This half closes the rear of a vane motor's chamber, 21 mm in bore, and carries one shaft bearing. From the chamber's floor as datum, the front half's 23 mm lip ends 4.5 mm ahead, with a 1 mm O-ring and then a 24.6 mm spigot further ahead; its flange lies 8.5 mm ahead. Behind the floor come the shaft's 6 mm seal track, with a 1 mm O-ring and a 0.8 mm backup ring, and a 13 by 4 mm bearing loaded with 81 N. Three M3 screws on a 29 mm circle run forward into the body. Midway between them a switch base needs three lug seats with M2 threads. Two M2 screws arrive from the front half, 90 degrees either side of one M3 screw, and a fixed sector has two 2.2 mm pegs at 8 mm radius, 60 degrees either side of it. Proof pressure is 1.05 MPa at up to 60 °C; 3,000 a year.

Bore, bearing seat and seal gland must share one axis, so the piece is turned from 6061-T6 bar. It is anodised to give the seals a hard track.

The floor is flat for the vane's end seal. Behind it the shaft gland is 7.7 mm across, which squeezes the O-ring 15%. The bearing seat is 0.025 mm under size; aluminium outgrows steel by about 0.006 mm at 60 °C, so the ring stays tight.

The front lip bears on a shoulder 4.5 mm ahead of the floor and sets the chamber's length. The rim stops 0.3 mm short of the front flange so that it cannot bear first. An 18 degree ramp in the mouth leads the joint's O-ring in uncut.

Six equal edge pockets, 6.5 mm wide, take the three M3 heads and the three lugs. They leave 1 mm of wall round the chamber, where proof pressure makes 1.05 × 10.5 / 1 = 11 MPa. The thinnest wall under pressure is 0.55 mm, between the joint seal's 24.6 mm bore and the M3 clearance holes. Even if it carried the hoop load alone, it would see 1.05 × 12.3 / 0.55 = 23 MPa, against a yield strength of about 240 MPa.

The model, in FreeCAD:

```python
"""Rear vane housing. Rear half of the vane chamber; z = 0 on the chamber's floor, the bearing toward +z."""

import FreeCAD as App
import Part
from FreeCAD import Vector
from math import cos, radians, sin, tan

EDGE, BREAK = 0.3, 0.2  # lead-in, edge break
MOULD_PLAY = 0.2
PITCH = {2: 0.4, 2.5: 0.45, 3: 0.5, 4: 0.7, 5: 0.8}
CLEARANCE = {2: 2.4, 2.5: 2.9, 3: 3.3}
SMALL_M = 2
SMALL_THREAD = 5.3
SMALL_DEPTH = 6.2
HOUSING_D, HOUSING_L, SEAM = 34, 10, 0.3
SCREW_CIRCLE, HOUSING_M = 29, 3
POCKET_W, POCKET_DEPTH, POCKET_ROOT = 6.5, 3.9, 11.5
SCREW_ANGLES, LUG_ANGLES = (0, 120, 240), (60, 180, 300)
TIE_ANGLES = (90, 270)
BORE_D = 21
FLOOR_T = 1.5
REAR_DEPTH = 4.5  # the rear half's share of the chamber
LEAD, LEAD_L = 0.3, 0.9  # lead-in at both mouths of the chamber; a nib on each seal fills the vee that they leave
SPIGOT_D = 24.6
STEP_D = 22
STEP_Z = 3
NOSE_D = 15
GLAND_W = 1.4
SHAFT_GLAND_H = 0.85
JOINT_RAMP_L = 0.7
JOINT_RAMP_ANGLE = 18
JOINT_CREST_R = 0.5
JOINT_TOE_R = 0.1
TRACK_D = 6
THROAT_D = 6.2
THROAT_L = 0.8
BACKUP_T = 0.8
BEARING_D = 13
BEARING_W = 4
BEARING_PRESS = 0.025
REAR_PEG_D = 2.2
PEG_DEPTH = 1.4
PEG_R = 8
PEG_ANGLES = (60, -60)
BACKUP_Z = THROAT_L + GLAND_W  # these from a chamber floor outward
BEARING_Z = BACKUP_Z + BACKUP_T
NOSE_Z = BEARING_Z + BEARING_W
REAR_RIM_Z = FLOOR_T + SEAM - HOUSING_L
GLAND_D = TRACK_D + 2 * SHAFT_GLAND_H
JOINT_RAMP_H = JOINT_RAMP_L * tan(radians(JOINT_RAMP_ANGLE))


def polar(r, angle, z=0):
    return Vector(r * cos(radians(angle)), r * sin(radians(angle)), z)


def on_circle(d, angles, z=0):
    return [polar(d / 2, a, z) for a in angles]


def contour(*corners):
    """Points in the XZ plane of a turned outline from corners (diameter, z) or (diameter, z, chamfer)."""
    at = [Vector(c[0] / 2, 0, c[1]) for c in corners]
    points = []
    for k, corner in enumerate(corners):
        points += [at[k] + (at[n] - at[k]).normalize() * corner[2] for n in (k - 1, k + 1)] if len(corner) > 2 else [at[k]]
    return points


def half_section(outside, inside, rounds=()):
    """The face to revolve about z; both outlines run the same way along the axis. rounds: (corner, radius)."""
    corners = outside + inside[::-1]
    edges = []
    last = corners[-1]
    for k, corner in enumerate(corners):
        start = end = corner
        radius = next((r for c, r in rounds if c == corner), 0)
        if radius:
            back = (corners[k - 1] - corner).normalize()
            ahead = (corners[k + 1] - corner).normalize()
            half = back.getAngle(ahead) / 2
            start = corner + back * (radius / tan(half))
            end = corner + ahead * (radius / tan(half))
            middle = corner + (back + ahead).normalize() * (radius / sin(half) - radius)
        edges.append(Part.LineSegment(last, start).toShape())
        if radius:
            edges.append(Part.Arc(start, middle, end).toShape())
        last = end
    return Part.Face(Part.Wire(edges))


def hole(d, depth, at, flat=False):
    """A drilled hole from the point at up, with the drill's point."""
    cutter = Part.makeCylinder(d / 2, depth, at)
    if not flat:
        cutter = cutter.fuse(Part.makeCone(d / 2, 0, 0.3 * d, at + Vector(0, 0, depth)))
    return cutter


def tapped(m, thread, depth, at):
    return hole(m, thread, at, flat=True).fuse(hole(m - PITCH[m], depth, at))


def through(d, at):
    return Part.makeCylinder(d / 2, HOUSING_L + 2, at + Vector(0, 0, REAR_RIM_Z - 1))


def edge_pocket(root, width, depth, z, angle):
    """Round-ended pocket from the radius root out through a rim."""
    r = width / 2
    near, far = root + r, root + 3 * width
    a, b = Vector(near, r, z), Vector(near, -r, z)
    c, d = Vector(far, -r, z), Vector(far, r, z)
    outline = Part.Wire([
        Part.Arc(a, Vector(root, 0, z), b).toShape(),
        Part.LineSegment(b, c).toShape(),
        Part.LineSegment(c, d).toShape(),
        Part.LineSegment(d, a).toShape(),
    ])
    pocket = Part.Face(outline).extrude(Vector(0, 0, depth))
    pocket.rotate(Vector(0, 0, 0), Vector(0, 0, 1), angle)
    return pocket


NOSE_OUTSIDE = contour((NOSE_D - 2 * EDGE, NOSE_Z), (NOSE_D, NOSE_Z - EDGE), (NOSE_D, STEP_Z), (STEP_D, STEP_Z, EDGE), (STEP_D, FLOOR_T))
NOSE_INSIDE = contour((BEARING_D + 2 * EDGE, NOSE_Z), (BEARING_D - BEARING_PRESS, NOSE_Z - EDGE), (BEARING_D - BEARING_PRESS, BACKUP_Z),
                      (GLAND_D, BACKUP_Z, BREAK), (GLAND_D, THROAT_L), (THROAT_D, THROAT_L))
MOUTH_RAMP = contour((SPIGOT_D, REAR_RIM_Z + JOINT_RAMP_L), (SPIGOT_D + 2 * JOINT_RAMP_H, REAR_RIM_Z))
MOUTH_ROUNDS = list(zip(MOUTH_RAMP, (JOINT_CREST_R, JOINT_TOE_R)))
REAR_OUTSIDE = contour((HOUSING_D - 2 * BREAK, FLOOR_T), (HOUSING_D, FLOOR_T - BREAK), (HOUSING_D, REAR_RIM_Z + BREAK), (HOUSING_D - 2 * BREAK, REAR_RIM_Z))
REAR_INSIDE = contour((THROAT_D, 0), (BORE_D, 0), (BORE_D, LEAD_L - REAR_DEPTH), (BORE_D + 2 * LEAD, -REAR_DEPTH), (SPIGOT_D, -REAR_DEPTH)) + MOUTH_RAMP


pocket_floor = FLOOR_T - POCKET_DEPTH
section = half_section(NOSE_OUTSIDE + REAR_OUTSIDE, NOSE_INSIDE + REAR_INSIDE, MOUTH_ROUNDS)
housing = section.revolve(Vector(0, 0, 0), Vector(0, 0, 1), 360)

cutters = [edge_pocket(POCKET_ROOT, POCKET_W, POCKET_DEPTH, pocket_floor, a) for a in SCREW_ANGLES + LUG_ANGLES]
cutters += [through(CLEARANCE[HOUSING_M], p) for p in on_circle(SCREW_CIRCLE, SCREW_ANGLES)]
cutters += [through(SMALL_M, p) for p in on_circle(SCREW_CIRCLE, LUG_ANGLES)]
cutters += [tapped(SMALL_M, SMALL_THREAD, SMALL_DEPTH, p) for p in on_circle(SCREW_CIRCLE, TIE_ANGLES, REAR_RIM_Z)]
cutters += [hole(REAR_PEG_D + MOULD_PLAY, PEG_DEPTH, p, flat=True) for p in on_circle(2 * PEG_R, PEG_ANGLES)]
for cutter in cutters:
    housing = housing.cut(cutter)

result = housing.removeSplitter()
Part.show(result)
```
